A tricopter steers by leaning its tail motor 40° to either side, and this part carries the motor on a fixed 3 mm pin. With the pin's middle as datum, the pin's lugs are rounded to a 3.2 mm radius about it, leave 16.5 mm between them and stand on a base 21 mm wide whose top is 5 mm below, with a rib 7.6 mm wide and 1.3 mm high between the lugs and a 5.7 mm screw head, 1.65 mm high, 7 mm to each side; the motor has a 27.5 mm foot, M3 threads on a cross of 16 and 19 mm, and a shaft end 1.5 mm below its foot, and the drive arrives 15 mm ahead through two 2.2 mm thread-forming screws, 5 mm deep, 7.4 mm to each side and 3.9 mm up. Thrust is 7 N, the servo turns with up to 0.3 N m, and fast tilting adds 0.4 N m that twists the pin end to end; 200 a year.

Low is good for a tilting motor, but the lugs and the swing set a limit. With the motor's foot 6.5 mm above the pin and a 3 mm plate, the underside clears the lugs by 0.3 mm at every angle, and at 40° the fixed base by 0.6 mm and its screw heads by 0.5 mm; 1 mm lower, it would strike.

The knuckle is 16 mm long, which leaves 0.25 mm at each lug, and is reamed to 3.05 mm so that it turns freely. The 0.4 N m twist presses its ends with 6 x 400 / (3 x 16²) = 3 MPa, and thrust adds little. PA12 bears that and runs on steel without oil.

The plate follows the round motor foot and reaches forward to the drive, where two 4.8 mm bosses have 1.7 mm pilots, 5.8 mm deep. An 8 mm recess, 2 mm deep, clears the shaft end, and 6.1 mm pockets clear the motor screws' heads. Powder printing makes all this in one piece without a mould.

CAD program (CadQuery, mm):

```python
"""Rocker."""

from math import cos, radians, sin
import cadquery as cq

M3_CLEAR = 3.2


def both(x, y):
    return [(x, y), (-x, y)]


RELIEF_D = 8
HORN_PIN = (7.4, 3.9)
TAP_PILOT = 1.7
ROCKER_FOOT, ROCKER_T, ROCKER_FRONT, KNUCKLE_R, KNUCKLE_L = 6.5, 3, 15, 3.2, 16  # plate and knuckle
PIN_D = 3
KNUCKLE_BORE = PIN_D + 0.05
MOTOR_R = 13.75
MOUNT_HOLES = [(r * cos(radians(a)), r * sin(radians(a))) for r, a in ((8, 45), (9.5, 135), (8, 225), (9.5, 315))]  # M3 on the 16 x 19 cross

under = ROCKER_FOOT - ROCKER_T
plate = (
    cq.Workplane("XY", origin=(0, 0, under))
    .circle(MOTOR_R)
    .extrude(ROCKER_T)
    .moveTo(0, -ROCKER_FRONT / 2)
    .rect(2 * HORN_PIN[0] + 5, ROCKER_FRONT)
    .extrude(ROCKER_T)
)
knuckle = (
    cq.Workplane("XZ")
    .circle(KNUCKLE_R)
    .extrude(KNUCKLE_L / 2, both=True)
    .moveTo(0, under / 2)
    .rect(2 * KNUCKLE_R, under)
    .extrude(KNUCKLE_L / 2, both=True)
)
front = cq.Workplane("XZ", origin=(0, -ROCKER_FRONT, 0)).pushPoints(both(*HORN_PIN))
bosses = front.circle(2.4).extrude(-5)
pilots = cq.Workplane("XZ", origin=(0, -ROCKER_FRONT, 0)).pushPoints(both(*HORN_PIN)).circle(TAP_PILOT / 2).extrude(-5.8)
bore = cq.Workplane("XZ").circle(KNUCKLE_BORE / 2).extrude(KNUCKLE_L / 2, both=True)

mount = cq.Workplane("XY", origin=(0, 0, under))
heads = mount.pushPoints(MOUNT_HOLES).circle(3.05).extrude(-2 * under)  # room for the motor screws' heads
screws = cq.Workplane("XY", origin=(0, 0, under)).pushPoints(MOUNT_HOLES).circle(M3_CLEAR / 2).extrude(ROCKER_T)
relief = cq.Workplane("XY", origin=(0, 0, ROCKER_FOOT)).circle(RELIEF_D / 2).extrude(-2)

result = (
    plate.union(knuckle)
    .union(bosses)
    .cut(pilots)
    .cut(bore)
    .cut(heads)
    .cut(screws)
    .cut(relief)
)
```
